- Covers a patrol rover's tub, and carries its body shell and side guards.
- Datum: x and y from the tub's middle, nose toward −y.
- Below: tub flanges out to x ±110 along y ±113, with M4 threads at (±101, ±95), (±101, −25) and (±101, 65).
- The battery tray, 162 mm wide, lifts out upward from y −57 to 97. Its ears rest on this piece and share the last four threads. After the tray, the tub's two motors lift out the same way, each 158 mm long in x, between y −53 and 53. Leads rise from the tub between y 99 and 119.
- Guards: M4 at (±155.5, −120).
- Shell: M4 at (±155.5, ±41) and (±95, 164).
- Above: electronics on four M4 posts at (±118, −42) and (±118, 88). Fuse holder on M3 at (50, 151) and (74, 151).
- Lifting the rover by its guards puts 54 N on each side at x 155.5.
- Dusty, damp floors; 100 a year.

Every neighbour meets this piece on one level, so it stays flat: 2 mm 5052 aluminium, laser cut and powder coated.

The opening is 176 by 183 mm, from y −59 to 124. That leaves 7 mm at each side of the tray, about 2 mm ahead of it and 27 mm behind for the leads. The corners have a 6 mm radius.

The sides reach x ±167 to carry guards and shell beyond the tub's flanges. Lifting gives 54 × 54.5 = 2.9 N m at the line of the tub's screws. Over 226 mm of 2 mm sheet that is about 20 MPa, so no folded edge is needed. The tail runs on to y 181 under the rear shell screws.

Screws pass through 4.5 mm holes. The electronics posts and the fuse holder's nuts are pressed into 7.1 and 4.2 mm holes, so nothing has to be held from below. These holes are masked when the plate is coated.

CAD program (CadQuery, mm):

```python
"""Deck plate."""

import cadquery as cq

plate = 2
clear = {2: 2.4, 3: 3.4, 4: 4.5, 5: 5.5}  # clearance holes
clinch_hole = {3: 4.2, 4: 5.4}
standoff_hole = {3: 4.2, 4: 7.1}
tub_w = 178
top_half = 134.5
tub_flange_x = 110
deck_half, deck_notch_y, deck_ear_x = 167, -113, 146
deck_side_y, deck_tail = 100, (100, 181)
opening_w, opening_y = 176, (-59, 124)  # the battery lifts out on its tray, and the motors after it
deck_screw_x, deck_screw_ys = 101, (-95, 95)
guard_y = (-129, 103)
guard_screw = (155.5, -120)
tray_screw_ys = (-25, 65)
shelf_y = 23
shelf_holes = [(x, y) for x in (-118, 118) for y in (-65, 65)]
fuse_at, fuse_pitch = (62, 140), 24
shell_screws = [(s * x, y) for x, y in ((155.5, -41), (155.5, 41), (95, 164)) for s in (1, -1)]


def other_side(point):
    return (-point[0], *point[1:])


TRAY_BOLTS = [(s * deck_screw_x, y) for s in (1, -1) for y in tray_screw_ys]
DECK_BOLTS = [(s * deck_screw_x, y) for s in (1, -1) for y in deck_screw_ys]
GUARD_BOLTS = [(s * guard_screw[0], guard_screw[1]) for s in (1, -1)]
FUSE_BOLTS = [(fuse_at[0] + s * fuse_pitch / 2, fuse_at[1] + 11) for s in (-1, 1)]


def deck_opening():
    return (
        cq.Workplane("XY")
        .center(0, sum(opening_y) / 2)
        .rect(opening_w, opening_y[1] - opening_y[0])
        .extrude(plate)
        .edges("|Z")
        .fillet(6)
    )


edge = [(tub_w / 2 + 5, -top_half), (tub_flange_x, deck_notch_y), (deck_ear_x - 8, deck_notch_y), (deck_ear_x, guard_y[0]), (deck_half, guard_y[0]), (deck_half, deck_side_y), deck_tail]
deck = (
    cq.Workplane("XY")
    .polyline(edge + [other_side(p) for p in reversed(edge)])
    .close()
    .extrude(plate)
    .edges("|Z")
    .fillet(3)
    .cut(deck_opening())
)
for places, d in ((DECK_BOLTS + TRAY_BOLTS + GUARD_BOLTS + shell_screws, clear[4]), (FUSE_BOLTS, clinch_hole[3]),
                  ([(x, y + shelf_y) for x, y in shelf_holes], standoff_hole[4])):
    deck = deck.faces(">Z").workplane(origin=(0, 0, plate)).pushPoints(places).hole(d)

result = deck
```
